- Job: give an M16 foot bolt of a welding robot its thread in a 12.7 mm plate, and locate the robot's foot on that plate.
- Datum: underside of the plate, height upward.
- Plate: reamed hole of 26 mm, with a recess 41 mm across and 5.3 mm deep from below. A pedestal lies flat against the underside.
- Foot: rests on the plate, with a 26 mm bore 8 mm deep over each hole.
- The bolt comes from above and its tip ends at height 2.7 mm. It is tightened to 70 kN; tipping of the robot adds 3.2 kN.
- The piece must stay in the plate while the plate is handled.
- 1600 a year.

A 12.7 mm plate with a recess is too thin for a good M16 thread, so the bush carries it and reaches up into the foot. It is 19.7 mm long and threaded right through, which gives the bolt 17.3 mm of thread.

The bolt pulls the bush upward, so a flat 40 mm head bears on the plate from below. The head is 5 mm thick. Its root shears over π × 26 × 5 = 408 mm², so 70 kN gives 171 MPa. That is more than mild steel stands in shear, hence heat-treated 42CrMo4. All of it is round, so it is turned from bar.

The body has two diameters. In the plate it is 26.05 mm, a press fit. Above the plate it drops to 25.8 mm, so the foot slides on with 0.2 mm of play, helped by a chamfer. It stands 7.3 mm proud, short of the bore's 8 mm floor, so the foot sits on the plate and not on the bush.

The model, in CadQuery:

```python
"""Foot bush."""

import cadquery as cq

PLATE_T = 12.7

BUSH_D, BUSH_H, BUSH_HEAD, BUSH_SEAT, BUSH_PRESS = 26, 20, 40, 5.3, 0.05  # the bushes locate the foot and take its bolts; their flat heads bear on the plate from below
BUSH_OUTLINE = [(0, BUSH_H), (BUSH_D / 2 - 1, BUSH_H), (BUSH_D / 2 - 0.1, BUSH_H - 0.9), (BUSH_D / 2 - 0.1, PLATE_T), ((BUSH_D + BUSH_PRESS) / 2, PLATE_T - 1), ((BUSH_D + BUSH_PRESS) / 2, BUSH_SEAT),
                (BUSH_HEAD / 2, BUSH_SEAT), (BUSH_HEAD / 2, 0.3), (0, 0.3)]
BUSH_THREAD = 16

result = (
    cq.Workplane("XZ")
    .polyline(BUSH_OUTLINE)
    .close()
    .revolve(360, (0, 0, 0), (0, 1, 0))
    .faces(">Z")
    .workplane()
    .hole(BUSH_THREAD)
)
```
